When the table of our linear stage overruns, a urethane bumper has to catch it. Please design the piece that holds the bumper under the table; there is one for each direction, 400 a year in all.

Datum: the table's underside at a 5 mm dowel that stands 6 mm out of it; z down, y toward the bumper, x across. M6 threads in the table, 13 mm deep, sit at x ±8, y 0. The bumper is 25 mm in diameter, on a steel plate with an M6 stud 12 mm long. Its plate seats at y 10, with the stud on x 0, z 16.

A crash gives 4.8 kN along the bumper's axis. During assembly the ball nut's flange passes at 16 mm from the dowel on one side, and the same piece must serve both ends. Below, stay above z 40. Indoor use.

The crash load both shears and tips the piece. The dowel takes the shear. About 5.2 mm of it bears in the block, so 4.8 kN gives 185 MPa, below the 235 MPa at which mild steel yields. That is enough, so S235 will do, milled from bar and blackened.

The block is 20 mm along the load, with the screws in the middle. It tips about its rear edge, 10 mm from them: 4.8 x 16 / 10 / 2 = 3.8 kN per M6, about half of what tightening puts in.

The width is 31 mm. That passes the nut's flange with 0.5 mm to spare and is symmetrical, so one part fits both ends. The height of 29 mm backs the bumper's whole plate, which ends at z 28.5.

The stud's thread goes right through, which is simple to tap and leaves 1.7 mm to the screw holes on either side.

CAD program (CadQuery, mm):

```python
"""Stop block."""

import cadquery as cq

SEAT_Z = 46  # seats of the table's guide rails; like TABLE_Z and BUMPER_Z, a height above the underside of the stage's bed
GUIDE_H = 24  # from there to the top of the guides' carriages, on which the table lies
TABLE_Z = SEAT_Z + GUIDE_H  # the table's underside
CLEAR = {2: 2.2, 2.5: 2.9, 3: 3.4, 4: 4.5, 5: 5.5, 6: 6.6, 8: 9}
DOWEL_SLIP, DOWEL_ROOM = 5.02, 7  # F7 hole of the piece that comes off, and its depth
DOWEL_PILOT, PILOT_RUN = 4.8, 1.5  # drilled before reaming, and so much deeper
BUMPER_Z = 54
STOP_W = 31
STOP_L = 20
STOP_H = 29
STOP_PITCH = 16
STOP_SPOTS = [(side * STOP_PITCH / 2, 0) for side in (-1, 1)]
STUD_Z = TABLE_Z - BUMPER_Z

block = (
    cq.Workplane("XY")
    .box(STOP_W, STOP_L, STOP_H, centered=(True, True, False))
    .faces(">Z")
    .workplane(origin=(0, 0, 0))
    .pushPoints(STOP_SPOTS)
    .hole(CLEAR[6])
    .faces("<Z")
    .workplane(origin=(0, 0, 0))
    .cskHole(DOWEL_SLIP, DOWEL_SLIP + 2 * 0.3, 90, depth=DOWEL_ROOM)
    .faces("<Z")
    .workplane(origin=(0, 0, 0))
    .hole(DOWEL_PILOT, DOWEL_ROOM + PILOT_RUN)
    .faces(">Y")
    .workplane(origin=(0, 0, STUD_Z))
    .hole(6)  # tapped through, for the bumper's stud
)

result = block
```
